- Body of a lab clamp: carries two jaws, their pivot and two thumb screws, and joins them to the rod.
- Datum: pivot axis, with the rod's axis crossing it at right angles.
- Jaws: nested ears 15.6 mm wide over all, 5.5 mm radius round the pivot. Jaw backs lie 9.3 mm from the pivot axis. Each jaw opens at least 28° from the rod's line.
- Pivot screw: 4.94 mm smooth shank, M4 end, 7 mm countersunk head.
- Thumb screws: M6, one per side, axes passing 22.5 mm in front of the pivot, leaning 30° back toward the rod. Tips work from 9.5 mm outside to 2 mm inside the axis's nearest point to the pivot.
- Rod: 13 mm tube, bore 11.3 mm for 23 mm, wall 0.85 mm there.
- Loads: 500 N thrust per thumb screw; 1 N m bending at the rod.
- Wet benches. 20,000 a year.

Two webs, two side walls and a rod joint in one piece, 20,000 times a year, suit a zinc die casting, nickel plated. It parts at mid-height, and one slide from the front forms the pocket and cores the stud.

The pocket is 16.1 mm high at the pivot, which leaves running play round the 15.6 mm ears and webs of 2.45 mm. The side walls are 2.5 mm, too thin to thread for 500 N, so raised pads square to the screws bring the M6 thread to about 6.4 mm. A 3 mm boss does the same for the M4 thread in the far web. The side walls slope at 26° and stop the jaws at 30.6°, beyond the 28° asked.

The stud is 22 mm long. Six ribs, 11.39 mm across, crush into the 11.3 mm bore and take up the play. A 13 mm collar stops the tube square, and two curved grooves take creases pressed into its wall. The side walls and pads have 1.5° of draft outside.

CAD program (CadQuery, mm):

```python
"""Head."""

from math import cos, hypot, radians, sin, tan
import cadquery as cq

HEAD_H = 21
MOUTH_X, MOUTH_HALF, MOUTH_V = -18.5, 24.5, 2.5
REAR_X, REAR_R = 14.5, 4
SIDE_ANGLE = 26
HEAD_BEVEL, ROOT_R = 1, 0.4
SIDE_WALL, REAR_WALL = 2.5, 3
POCKET_H, POCKET_DRAFT, POCKET_R = 16.1, 1.2, 1  # height at the pivot
PAD_H, PAD_FACE, PAD_FRONT_X, PAD_REAR_X = 11, 16.5, -17.5, -6
STUD_D, STUD_L, STUD_LEAD, LEAD_ANGLE, STUD_CORE_D = 10.9, 22, 1.5, 20, 6
RIBS, RIB_LAND, RIB_TIGHT = 6, 0.6, 0.09  # crush ribs along the stud, a press fit in the rod
COLLAR = 0.2  # a square seat for the rod's end
DRAFT = 1.5
ROD_D = 13
SOCKET_D = 11.3
CRIMP_X, CRIMP_DEPTH, CRIMP_R, CRIMP_OFFSET = 26.5, 0.6, 0.8, 1.8
SHANK_BACK = 9.3
SCREW_D = 6
SCREW_ANGLE, SCREW_ARM, SCREW_MOUTH_D = 30, 22.5, 6.4
PIVOT_SINK_D = 7.2
PIVOT_HOLE = 5
PIVOT_THREAD = 4
BOSS_D, BOSS_H = 10, 3  # the far web is thickened for the thread
ROD_X, ROD_WALL = REAR_X + COLLAR, (ROD_D - SOCKET_D) / 2


def slope(angle):
    return tan(radians(angle))


def side_y(x, wall=0):
    """Half the head's width at x, outside or behind a wall."""
    return MOUTH_HALF - (x - MOUTH_X) * slope(SIDE_ANGLE) - wall / cos(radians(SIDE_ANGLE))


def pad_y(x):
    return PAD_FACE / cos(radians(SCREW_ANGLE)) - x * slope(SCREW_ANGLE)


def screw_plane(side, out):
    """On a thumb screw's axis, so far out from its nearest point to the pivot; z points to the paddle."""
    c, s = cos(radians(SCREW_ANGLE)), sin(radians(SCREW_ANGLE))
    way = cq.Vector(s, side * c, 0)
    origin = cq.Vector(-c, side * s, 0) * SCREW_ARM + way * out
    return cq.Plane(origin=origin, xDir=cq.Vector(c, -side * s, 0), normal=way)


def crimps(radius):
    # Two curved creases lock the rod in the stud's grooves
    ring_r = ROD_D / 2 - CRIMP_DEPTH + CRIMP_R + CRIMP_OFFSET
    return [cq.Solid.makeTorus(ring_r, radius, cq.Vector(CRIMP_X, 0, z), cq.Vector(1, 0, 0))
            for z in (-CRIMP_OFFSET, CRIMP_OFFSET)]


def pocket(front_x):
    """The room for the jaws, and the core of the stud."""
    floor_x = REAR_X - REAR_WALL
    room = (
        cq.Workplane("YZ", origin=(front_x, 0, 0))
        .rect(2 * side_y(front_x, SIDE_WALL), POCKET_H - 2 * front_x * slope(POCKET_DRAFT))
        .workplane(offset=floor_x - front_x)
        .rect(2 * side_y(floor_x, SIDE_WALL), POCKET_H - 2 * floor_x * slope(POCKET_DRAFT))
        .loft()
        .edges("not <X")
        .fillet(POCKET_R)
    )
    core = (
        cq.Workplane("YZ", origin=(floor_x, 0, 0))
        .circle(STUD_CORE_D / 2)
        .extrude(STUD_L + REAR_WALL - SIDE_WALL, taper=DRAFT)
    )
    return room.union(core)


def stud():
    """The blunted corners of a hexagon stand out of the round stud as ribs; a cone leads them into the rod, and a collar stops it."""
    crest, end = (SOCKET_D + RIB_TIGHT) / 2, REAR_X + STUD_L
    rear = cq.Workplane("YZ", origin=(REAR_X, 0, 0))
    ribs = rear.polygon(RIBS, 2 * (crest + RIB_LAND / 2 * slope(180 / RIBS))).extrude(STUD_L)
    envelope = (
        cq.Workplane("XY")
        .polyline([(REAR_X, 0), (REAR_X, crest), (end - STUD_LEAD, crest),
                   (end, crest - STUD_LEAD * slope(LEAD_ANGLE)), (end, 0)])
        .close()
        .revolve(360, (0, 0, 0), (1, 0, 0))
    )
    collar = (
        cq.Workplane("XY")
        .moveTo(REAR_X - 1, 0)
        .lineTo(REAR_X - 1, ROD_D / 2)
        .lineTo(ROD_X, ROD_D / 2)
        .lineTo(ROD_X, STUD_D / 2 + ROOT_R)
        .tangentArcPoint((ROOT_R, -ROOT_R))
        .lineTo(ROD_X + 1, STUD_D / 2)
        .lineTo(ROD_X + 1, 0)
        .close()
        .revolve(360, (0, 0, 0), (1, 0, 0))
    )
    return rear.circle(STUD_D / 2).extrude(STUD_L).union(ribs).intersect(envelope).union(collar)


def head_casting():
    front_x = MOUTH_X - 1
    plan = (
        cq.Sketch()
        .polygon([(REAR_X, side_y(REAR_X)), (front_x, side_y(front_x)), (front_x, -side_y(front_x)),
                  (REAR_X, -side_y(REAR_X)), (REAR_X, side_y(REAR_X))])
        .vertices(">X")
        .fillet(REAR_R)
    )
    head = (
        cq.Workplane("XY")
        .placeSketch(plan)
        .extrude(HEAD_H / 2, taper=DRAFT)
        .faces(">Z")
        .edges("not <X")
        .chamfer(HEAD_BEVEL)
    )

    # The V of the mouth leans back with the draft
    lean = HEAD_H / 2 * slope(DRAFT) * hypot(MOUTH_V, MOUTH_HALF) / MOUTH_HALF
    mouth = cq.Solid.extrudeLinear(
        cq.Wire.makePolygon(
            [cq.Vector(MOUTH_X + MOUTH_V, 0, 0), cq.Vector(MOUTH_X - MOUTH_V, 2 * MOUTH_HALF, 0),
             cq.Vector(MOUTH_X - MOUTH_V, -2 * MOUTH_HALF, 0)],
            close=True,
        ),
        [],
        cq.Vector(lean, 0, HEAD_H / 2),
    )
    head = head.cut(cq.Workplane(obj=mouth))

    pad = (
        cq.Workplane("XY")
        .polyline([(PAD_REAR_X, side_y(PAD_REAR_X, 1)), (PAD_REAR_X, pad_y(PAD_REAR_X)),
                   (PAD_FRONT_X, pad_y(PAD_FRONT_X)), (MOUTH_X + ROOT_R, side_y(MOUTH_X + ROOT_R, 1))])
        .close()
        .extrude(PAD_H / 2, taper=DRAFT)
    )
    head = head.union(pad).union(pad.mirror("XZ"))
    roots = [head.edges(cq.selectors.NearestToPointSelector((x, side * side_y(x), z))).val()
             for side in (1, -1)
             for x, z in ((PAD_REAR_X, PAD_H / 4), ((PAD_FRONT_X + PAD_REAR_X) / 2, PAD_H / 2))]
    head = head.newObject(roots).fillet(ROOT_R).mirror("XY", union=True)

    boss = cq.Workplane("YX", origin=(0, 0, -HEAD_H / 2)).circle(BOSS_D / 2).extrude(BOSS_H, taper=10)
    head = (
        head.union(boss)
        .edges(cq.selectors.BoxSelector((-1, -1, -HEAD_H), (1, 1, 0)))
        .fillet(ROOT_R)
        .union(stud())
        .cut(pocket(front_x))
    )
    for groove in crimps(CRIMP_R + ROD_WALL):
        head = head.cut(cq.Workplane(obj=groove))
    return head


head = head_casting()
for side in (1, -1):
    head = head.copyWorkplane(cq.Workplane(screw_plane(side, PAD_FACE))).cskHole(
        SCREW_D, SCREW_MOUTH_D, 90, PAD_FACE - SHANK_BACK + 1
    )

result = (
    head.copyWorkplane(cq.Workplane("XY", origin=(0, 0, HEAD_H / 2)))
    .cskHole(PIVOT_HOLE, PIVOT_SINK_D, 90, (HEAD_H + POCKET_H) / 2)
    .copyWorkplane(cq.Workplane("XY", origin=(0, 0, -POCKET_H / 2)))
    .cskHole(PIVOT_THREAD, PIVOT_HOLE, 90)
)
```
